Please design the seat that a wheel unit bolts to, under the corner of a mobile machine.

Above it is an 80 mm square tube with an 8 mm wall, centred on the seat. Below it comes either a castor or a drive unit. Both have the EN 12532 top plate: 175 x 140 mm, with M12 screws on 140 x 105 mm, put in from below. Their plates are 8 and 12 mm thick, and the screws are 25 mm long. A fitter changes a unit lying beside the machine, so he can't hold a nut.

The mounting face is 205 mm above the ground. Each corner takes 9 kN down, and 5.4 kN sideways at the ground when the machine turns on the spot. Four per machine, 160 a year.

No nut can be held, so the threads have to be in the seat itself. I make it from 15 mm S235 plate, laser cut, with four tapped M12 holes. Behind the 12 mm plate a 25 mm screw still finds 13 mm of thread.

The sideways force sets the thickness. It acts 205 mm below and gives 1,107 N·m, or 7.9 kN on the pair of screws at one side. These sit 30 mm outside the post's face: 7,900 × 30 / 5,625 mm³ = 42 MPa in the plate.

The outline is 185 x 150 mm with 12 mm corners, 5 mm beyond the wheel unit's plate all round, so that plate bears fully. There is a 30 mm hole in the middle.

The part in FreeCAD (millimetres):

```python
"""Castor pad."""

import FreeCAD as App
import Part
from FreeCAD import Vector


def grid(us, vs):
    return [(u, v) for u in us for v in vs]


def corners(u, v, about=(0, 0)):
    return grid((about[0] - u, about[0] + u), (about[1] - v, about[1] + v))


CASTOR_PAD = 15
CASTOR_PLATE, CASTOR_BOLTS = (175, 140), corners(70, 52.5)  # EN 12532 top plate


def bore(part, d, depth, at=((0, 0),)):
    return part.cut([Part.makeCylinder(d / 2, depth, Vector(x, y, 0)) for x, y in at])


width, height = CASTOR_PLATE[0] + 10, CASTOR_PLATE[1] + 10
part = Part.makeBox(width, height, CASTOR_PAD, Vector(-width / 2, -height / 2, 0))
part = part.makeFillet(12, [e for e in part.Edges if e.BoundBox.ZLength > CASTOR_PAD / 2])
part = bore(part, 12, CASTOR_PAD, CASTOR_BOLTS)
part = bore(part, 30, CASTOR_PAD)

result = part
Part.show(result)
```
